Spray from a dicing blade must not reach the lens of the alignment microscope beside it, and the operator needs a patch of wafer free of water to look at. Design one part on the objective that does both with compressed air.

The datum is the objective's lower tip, with its axis upright. The tip is 14 mm across and has a 10 mm opening for the light. The barrel widens to 21 mm diameter at 6 mm above the tip and stays so up to 36 mm. The wafer lies 39 to 69 mm below the tip, depending on focus.

Clean air at 5.5 bar arrives from behind in a 4 mm hose with an M5 push-in elbow. The elbow's thread is 5 mm long and its hexagon 10 mm across flats. Keep the flow to about 25 L/min. The part must come off for cleaning the lens. It gets wet with water and silicon dust. Build rate: 80 a year.

The part is a cup round the objective's end, kept full of air that leaves through the hole the lens looks through.

It is milled from 6061 bar, 32 × 36 × 22 mm, and anodised black. A 21.1 mm bore slides on the barrel, and one M4 set screw holds it, so it comes off with a key. The floor is 3 mm thick and lies 3 mm below the tip, which leaves a chamber for the air. Nothing in a plain bore sets that 3 mm: pushed right up after cleaning, the floor meets the tip and shuts the air off from the hole. So the bore narrows to 20 mm for the first 8.1 mm above the floor. The barrel's taper, which is 20 mm wide at 5.1 mm above the tip, seats on the step. Its 10 mm hole matches the lens opening, so it does not cut the light.

One M5 port at the back feeds two 0.5 mm jets. The first fills the chamber. The second points straight down, 13 mm behind the axis, and blows water off the wafer. The port's centre is 6 mm above the underside, just enough for the elbow's hexagon.

Flow: 2 × 0.196 mm² × 6.5 bar absolute × 11.8 × 0.8 = 24 L/min. Half of it leaves past the lens at 0.0002 / 0.0000785 = 2.5 m/s, against the spray.

CAD program (FreeCAD, mm):

```python
"""Lens shroud. One jet fills it with air, which leaves by the opening under the lens and keeps the spray out; the other blows the water off the wafer.
The origin lies on the objective's axis, 12 mm below its tip; y runs to the rear and z up."""

import FreeCAD as App
import Part
from FreeCAD import Vector

X, Y, Z = Vector(1, 0, 0), Vector(0, 1, 0), Vector(0, 0, 1)

PITCH = {3: 0.5, 4: 0.7, 5: 0.8, 6: 1, 8: 1.25, 10: 1.5, 12: 1.75, 16: 2}
FITTING_THREAD = 5
PORT_DEEP = 7
GRUB = (4, 6)
SCOPE_D = 32
OBJECTIVE_D, LENS_D, SHROUD_Z, SHROUD_FLOOR, PURGE_JET_D = 21, 10, (6, 28), 3, 0.5
SHROUD_PORT, SHROUD_GRUB = Vector(0, 20, 12), Vector(-OBJECTIVE_D / 2 - GRUB[1], 0, 23)
SHROUD_STEP = (20, 8.1)  # the bore's narrow end: diameter, and height over the floor. The barrel's taper seats on its edge


def drilled(d, start, way, depth):
    """A blind hole with the drill's point."""
    hole = Part.makeCylinder(d / 2, depth, start, way)
    point = Part.makeCone(d / 2, 0, 0.3 * d, start + way * depth, way)
    return hole.fuse(point)


def core_d(d, pitch):
    return round(d - pitch, 1)


def threaded(d, pitch, start, way, depth):
    """A blind tapped hole; its core is drilled two pitches deeper."""
    core = drilled(core_d(d, pitch), start, way, depth + 2 * pitch)
    return core.fuse(Part.makeCylinder(d / 2, depth, start, way))


half, (low, top), inlet = SCOPE_D / 2, SHROUD_Z, SHROUD_PORT
floor = low + SHROUD_FLOOR

shroud = Part.makeBox(SCOPE_D, inlet.y + half, top - low, Vector(-half, -half, low))
shroud = shroud.makeFillet(8, [e for e in shroud.Edges if e.BoundBox.ZLength > 1])

shroud = shroud.cut(Part.makeCylinder(LENS_D / 2, top - low, Vector(0, 0, low), Z))
step = floor + SHROUD_STEP[1]
shroud = shroud.cut(Part.makeCylinder(SHROUD_STEP[0] / 2, top - floor, Vector(0, 0, floor), Z))
shroud = shroud.cut(Part.makeCylinder((OBJECTIVE_D + 0.1) / 2, top - step, Vector(0, 0, step), Z))
shroud = shroud.cut(threaded(FITTING_THREAD, PITCH[FITTING_THREAD], inlet, -Y, FITTING_THREAD + 1))
shroud = shroud.cut(Part.makeCylinder(PURGE_JET_D / 2, half, inlet, -Y))
shroud = shroud.cut(Part.makeCylinder(PURGE_JET_D / 2, half, inlet - Y * PORT_DEEP, -Z))
shroud = shroud.cut(Part.makeCylinder(GRUB[0] / 2, half, SHROUD_GRUB, X))

result = shroud.removeSplitter()
Part.show(result)
```
